- Gives a small cat toy its grip on hard floors and short carpet.
- Rim it sits on (datum: wheel axis, z from the rim's inner edge, mm): Ø20.4, 4 wide, with a bead 0.4 high. The bead is 1.2 wide on top, from z 1.4 to 2.6, and has 45° flanks.
- Rolling diameter about 24; the gear ratio and the height of the toy depend on it.
- The wheel runs in a slot that leaves 0.5 beside the inner edge and 0.8 beside the outer one.
- Load: 0.5 N in normal running, 50 N when a cat stands on the toy. Drive at the tread up to the point of slipping, at 0.8 m/s.
- It must stay on when the wheel is jammed and freed, and go on without glue.
- Indoor dust, hair and saliva.
- Yearly need: 200,000.

Grip without glue calls for a soft ring that holds itself, and TPE can be injection moulded in short cycles at 200,000 a year.

The bore is 19.9 mm, 0.5 mm less than the rim, so the ring sits 2.5% stretched and drags round with the wheel. A groove matching the bead stops it from walking sideways towards the slot's walls. Its 45° flanks let it snap over the bead, and let the moulding strip off its core without a collapsing tool.

The ring is 4 mm wide, the same as the rim, so nothing overhangs into the side gaps. Its wall is about 2 mm, and 1.65 mm over the groove.

The tread has 96 fine ribs, 0.25 mm deep, at a pitch of π × 24 / 96 = 0.8 mm. They give edges that bite on carpet, yet are shallow enough for the wheel to roll smoothly.

CAD program (CadQuery, mm):

```python
"""Tyre. Finely ribbed tread, stretched over the rim until it snaps over the bead."""

from math import cos, radians, sin
import cadquery as cq

WHEEL_D = 24
TYRE_W = 4
TREAD_RIBS = 96
TREAD_DEPTH = 0.25
RIM_D = 20.4
BEAD_H = 0.4
BEAD_W = 1.2
TYRE_STRETCH = 0.5


def polar(r, angle):
    return r * cos(radians(angle)), r * sin(radians(angle))


def about(middle, width):
    return middle - width / 2, middle + width / 2


def turned(*points):
    """A ring or solid of that (r, z) section about z."""
    return cq.Workplane("XZ").polyline(points).close().revolve(360, (0, 0), (0, 1))


def rim_outline(r):
    """The face on which the tyre sits, with a bead round its middle"""
    start, end = about(TYRE_W / 2, BEAD_W)
    return (r, 0), (r, start - BEAD_H), (r + BEAD_H, start), (r + BEAD_H, end), (r, end + BEAD_H), (r, TYRE_W)


step, r = 360 / TREAD_RIBS, WHEEL_D / 2
tread = [
    polar(radius, (k + part) * step)
    for k in range(TREAD_RIBS)
    for radius, part in ((r, -0.2), (r, 0.2), (r - TREAD_DEPTH, 0.5))
]
tyre = (
    cq.Workplane("XY")
    .polyline(tread)
    .close()
    .extrude(TYRE_W)
    .cut(turned((0, 0), *rim_outline((RIM_D - TYRE_STRETCH) / 2), (0, TYRE_W)))
)

result = tyre
```
